- Closes the service opening under a drone's petrol engine, catches drips of petrol and oil, and leads them overboard.
- Datum: front edge of the opening, on the centreline. The opening is 176 wide and 213 long, with corners of 10.
- The belly around it is doubly curved. It rises 35 from the opening's front to its rear, and from the middle to the sides about 7 at the front and 11 at the rear.
- The engine's carburettor sits 231 to 267 behind the datum, past the opening's rear edge. Its drips land on the belly there and run forward to the opening.
- A foam seal lies on the belly's outside, 2 thick when squeezed.
- M4 threads wait in the belly at 50 each side, 20 ahead of the datum, and at 97 each side, 71 and 186 behind it.
- Ahead lies another cover, whose edge is 39 in front of the datum. Its hinge plate, 40 wide, reaches back to 9 in front.
- That cover swings open in flight onto a rubber bumper stuck on this panel, 131 behind the datum.
- 60 a year, from −20 °C to a warm engine bay.

The panel must follow a double curve, hold liquid and stand petrol. PA12 does the last, and powder printing gives the curve, rim and drain in one piece without a tool.

The skin is 1.5 thick and follows the belly 2 mm outside it, on the squeezed seal. A rim 1.6 thick and 12 high stands up into the opening with 0.8 of play all round. It makes the panel a tray, so drips that fall into it stay off the seal.

The carburettor's drips reach the opening from behind, outside the rim. Round a closed rim they would run to the front, where petrol could stand up to 12 deep against the seal with no way to the drain. So the rear rim has three slots through its foot, each 20 wide and about 4 high, in the middle and 30 to each side of it. They reach down to the skin, which falls towards the front, and let the drips into the tray.

The belly is lowest at the front, so the 5 mm drain sits there, 7 behind the opening's edge. Its lip stands 3 proud, so that drops fall clear instead of creeping along the skin.

Six 4.5 mm holes take the M4 screws. The front edge stops 1 mm short of the neighbouring cover, and a notch 42 wide clears its hinge plate by 1 each side.

The part in FreeCAD (millimetres):

```python
"""Engine panel. A tray that petrol and oil don't harm: its rim stands in the opening, and it drains at its lowest point, near the front.
Drawn in its place on the drone: x to the left, y aft, z up. The brief's datum lies at x = 0, y = 899, z = 300."""

import math
import FreeCAD as App
import Part
from FreeCAD import Vector

GLUE, BUTT = 0.15, 0.08  # a bond line, and half of a butt seam between two skins
CLEAR = {2.5: 2.9, 3: 3.4, 4: 4.5, 5: 5.5, 6: 6.6}  # clearance holes
POD_ROWS = [(0, 130, 322, 572, 3, 2.3), (150, 143, 297, 606, 3.2, 2.9), (370, 151, 281, 636, 3.6, 3.5), (600, 153, 280, 644, 3.8, 3.8),
            (850, 151, 294, 630, 3.6, 3.8), (1080, 141, 330, 602, 3.2, 3.3), (1280, 108, 364, 568, 2.6, 2.7), (1390, 76, 389, 541, 2, 2)]
POD_END = POD_ROWS[-1][0]
MID = 465  # the shells' parting, and the thrust line
POD_WALL = 1.5
POD_LEAN = math.tan(math.radians(1))
DRAIN_D = 5
BELLY_HATCH = (105, 550, 1125)
BELLY_SPLIT = 860  # ahead of it lies the neighbouring cover, behind it this panel
PANEL_GAP, PANEL_OPENING, PANEL_RIM, PANEL_DRAIN = 1, (88, 899, 1112), (1.6, 12), (30, 906)
PANEL_SCREWS_AT = [(50, 879), (97, 970), (97, 1085)]
RIM_SLOTS_X, RIM_SLOT = (-30, 0, 30), (20, 4)  # the carburettor's drips enter through the rear rim's foot: width and height
HATCH_R = 20
SEAL = 2
KNUCKLE_OUT = 6


def solve(f, low, high):
    """Where f changes its sign between low and high."""
    sign = f(low) > 0
    for _ in range(36):
        middle = (low + high) / 2
        low, high = (middle, high) if (f(middle) > 0) == sign else (low, middle)
    return low


def smooth(rows, s):
    """The row at s, on smooth curves through rows that are sorted by their first size."""
    k = min(max(sum(r[0] <= s for r in rows) - 1, 0), len(rows) - 2)
    a, b, before, after = rows[k], rows[k + 1], rows[max(k - 1, 0)], rows[min(k + 2, len(rows) - 1)]
    h = b[0] - a[0]
    t = (s - a[0]) / h
    return [(1 + 2 * t) * (1 - t) ** 2 * a[i] + t * (1 - t) ** 2 * h * (b[i] - before[i]) / (b[0] - before[0]) + t * t * (3 - 2 * t) * b[i] + t * t * (t - 1) * h * (after[i] - a[i]) / (after[0] - a[0]) for i in range(1, len(a))]


def rod(d, z0, z1, on):
    point, normal = on
    return Part.makeCylinder(d / 2, z1 - z0, point + normal * z0, normal)


def patch(xs, ys, r):
    """A tall block with rounded upright edges."""
    block = Part.makeBox(xs[1] - xs[0], ys[1] - ys[0], 2 * MID, Vector(xs[0], ys[0], 0))
    return block.makeFillet(r, [e for e in block.Edges if e.BoundBox.ZLength > MID])


def arch(y, half, base, high, full, lean=0.0, count=16):
    """Half a superellipse across y, from +x to -x; it hangs down where high is negative."""
    angles = [k * math.pi / 400 for k in range(401)]
    rise = [math.sin(a) ** (2 / full) if 0 < k < 400 else 0 for k, a in enumerate(angles)]
    fine = [((half - lean * abs(high) * r) * math.copysign(abs(math.cos(a)) ** (2 / full), math.cos(a)) * (k != 200), base + high * r) for k, (a, r) in enumerate(zip(angles, rise))]
    run = [0]
    for a, b in zip(fine, fine[1:]):
        run.append(run[-1] + math.dist(a, b))
    along = [(sum(r <= s for r in run) - 1, s) for s in (run[-1] * k / count for k in range(1, count))]
    points = [fine[0], *([p + (q - p) * (s - run[i]) / (run[i + 1] - run[i]) for p, q in zip(fine[i], fine[i + 1])] for i, s in along), fine[-1]]
    start, end = [Vector(-lean, 0, k * math.copysign(1, high)).normalize() for k in (1, -1)]
    curve = Part.BSplineCurve()
    curve.interpolate(Points=[Vector(x, y, z) for x, z in points], Parameters=[float(k) for k in range(count + 1)],
                      InitialTangent=start, FinalTangent=end)
    return curve.toShape()


def band(outer, inner):
    """The closed section of a wall between two curves."""
    outer0, outer1 = [outer.valueAt(t) for t in outer.ParameterRange]
    inner0, inner1 = [inner.valueAt(t) for t in inner.ParameterRange]
    return Part.Wire([outer, Part.LineSegment(outer1, inner1).toShape(), inner, Part.LineSegment(inner0, outer0).toShape()])


def pod_size(y, side, off=0.0):
    """Half width, height from the parting and fullness of the upper (1) or lower (-1) half, off outside the skin."""
    half, belly, crown, above, below = smooth(POD_ROWS, y)
    return (half + off, crown - MID + off, above) if side > 0 else (half + off, MID - belly + off, below)


def pod_arch(y, side, off=0.0, seam=0.0):
    half, high, full = pod_size(y, side, off)
    return arch(y, half, MID + side * seam, side * (high - seam), full, POD_LEAN)


def pod_x(y, z, off=0.0):
    half, high, full = pod_size(y, 1 if z > MID else -1, off)
    r = min(abs(z - MID) / high, 1)
    return (half - POD_LEAN * high * r) * (1 - r ** full) ** (1 / full)


def pod_z(x, y, side, off=0.0):
    top = MID + side * pod_size(y, side, off)[1]
    return solve(lambda z: pod_x(y, z, off) - abs(x), MID + side * 0.01, top) if x else top


def stations(y0, y1, step=80):
    count = max(round((y1 - y0) / step), 3)
    return [y0 + (y1 - y0) * k / count for k in range(count + 1)]


def pod_wall(side, outer, inner):
    sections = [band(pod_arch(y, side, outer, BUTT), pod_arch(y, side, inner, BUTT)) for y in stations(GLUE, POD_END - GLUE)]
    return Part.makeLoft(sections, True, False, False, 8)


def on_shoulder(x, y, side=1):
    """The point and the outward normal on the upper (1) or lower (-1) shell."""
    normal = Vector(pod_z(x - 1, y, side) - pod_z(x + 1, y, side), pod_z(x, y - 1, side) - pod_z(x, y + 1, side), 2) * side
    return Vector(x, y, pod_z(x, y, side)), normal.normalize()


def panel_opening(grow=0.0):
    half, y0, y1 = PANEL_OPENING
    return patch((-half - grow, half + grow), (y0 - grow, y1 + grow), 10 + grow)


PANEL_SCREWS = [on_shoulder(k * x, y, -1) for x, y in PANEL_SCREWS_AT for k in (-1, 1)]


def panel_outline(gap):
    """It has a notch for the cover's hinge."""
    half, y0, y1 = BELLY_HATCH
    front = BELLY_SPLIT + gap
    outline = patch((-half, half), (y0, y1), HATCH_R)
    outline = outline.common(Part.makeBox(2 * MID, POD_END - front, 2 * MID, Vector(-MID, front, 0)))
    return outline.cut(patch((-21, 21), (BELLY_SPLIT - 10, BELLY_SPLIT + KNUCKLE_OUT + 25), 3))


rim, high = PANEL_RIM
drain = on_shoulder(*PANEL_DRAIN, -1)
panel = pod_wall(-1, SEAL + POD_WALL, SEAL - high).common(panel_outline(PANEL_GAP))

# the rim, with its slots open down to the skin
ring = panel_opening(-0.8).cut(panel_opening(-0.8 - rim))
slot_top = pod_z(0, PANEL_OPENING[2], -1, SEAL) + RIM_SLOT[1]
for x in RIM_SLOTS_X:
    ring = ring.cut(Part.makeBox(RIM_SLOT[0], 10, slot_top, Vector(x - RIM_SLOT[0] / 2, PANEL_OPENING[2] - 5, 0)))
panel = panel.cut(pod_wall(-1, SEAL, SEAL - high - 1).cut(ring))

panel = panel.fuse(rod(DRAIN_D + 3, SEAL + 0.5, SEAL + POD_WALL + 3, drain))  # a lip that the drops leave
panel = panel.cut(rod(DRAIN_D, 0, 10, drain))
for screw in PANEL_SCREWS:
    panel = panel.cut(rod(CLEAR[4], 0, 6, screw))

result = panel.removeSplitter()
Part.show(result)
```
